A loader's steel mast travels 805 mm up and down, and may run at full speed only while an inductive switch sees a target on its back. Over the last 110 mm at each end the switch must see nothing. The switch is an M12 type with a range of 4 mm on steel. It is fixed to the carriage, with its nose 12 mm from the mast's back face, on the mast's centre line. It faces the mast's tube 140 mm above the tube's lower end when the mast is fully up, and 945 mm above it when the mast is fully down. Guide blocks pass on both sides, with 46 mm between them. Design the target for dusty halls, 100 a year; it carries no load.

Length is the function here: 805 mm of travel less 110 mm at each end leaves 585 mm. A piece of that full length is too long: 110 mm before each end of travel its end stands on the switch's axis and still covers half the 12 mm nose, so the switch can see it for some millimetres more. This one is therefore 10 mm shorter at each end, the nose's radius of 6 mm plus the range of 4 mm, which makes it 565 mm long. Its lower end stands 260 mm above the lower end of the mast's tube. A missing signal means slow speed, so a lost target or a broken lead errs on the safe side.

The piece is S235 flat bar, 20 x 10 mm, sawn to length and welded to the mast. Its 10 mm thickness brings its face to 2 mm from the switch, half the range. Beyond its ends the switch faces the mast itself at 12 mm, three times the range, and does not see it.

The 20 mm width covers the 12 mm nose with 4 mm to spare on each side, and keeps 13 mm from the guide blocks. The sawn ends are deburred by hand, and it is painted with the mast.

CAD program (build123d, mm):

```python
"""Mast flag. Covers the slow switch while the mast may run at full speed. Its origin lies on the mast's back face, at the middle of its length."""

from build123d import *

X, Y, Z = Vector(1, 0, 0), Vector(0, 1, 0), Vector(0, 0, 1)
AXES = {"X": X, "Y": Y, "Z": Z}
EDGE_BREAK = 0.3  # chamfer on the edges of the sawn ends, before the coat
MAST_RANGE = (-500, 305)  # from buffer to buffer
CREEP_WAY, MAST_FLAG, SLOW_SWITCH_Z = 110, (20, 10), 2275
FLAG_SHORT = 10  # at each end: the switch's nose radius of 6 and its range of 4, so that it sees nothing over the creep way
MAST_FLAG_Z = (SLOW_SWITCH_Z - MAST_RANGE[1] + CREEP_WAY + FLAG_SHORT, SLOW_SWITCH_Z - MAST_RANGE[0] - CREEP_WAY - FLAG_SHORT)


def middle(span):
    return sum(span) / 2


def extent(span):
    return span[1] - span[0]


def both(size):
    return -size / 2, size / 2


def block(x, y, z, mode=Mode.ADD):
    """A block between three pairs of faces."""
    with Locations((middle(x), middle(y), middle(z))):
        Box(abs(extent(x)), abs(extent(y)), abs(extent(z)), mode=mode)


def deburr(axis, form=chamfer):
    """Breaks the edges of the faces that look along the axis. It is done by hand, on pieces that are too long for the tumbler."""
    form([edge for face in faces().filter_by(GeomType.PLANE) if abs(face.normal_at().dot(AXES[axis])) > 0.5 for edge in face.edges()], EDGE_BREAK)


with BuildPart() as flag:
    block(both(MAST_FLAG[0]), (0, MAST_FLAG[1]), both(extent(MAST_FLAG_Z)))
    deburr("Z")

result = flag.part
```
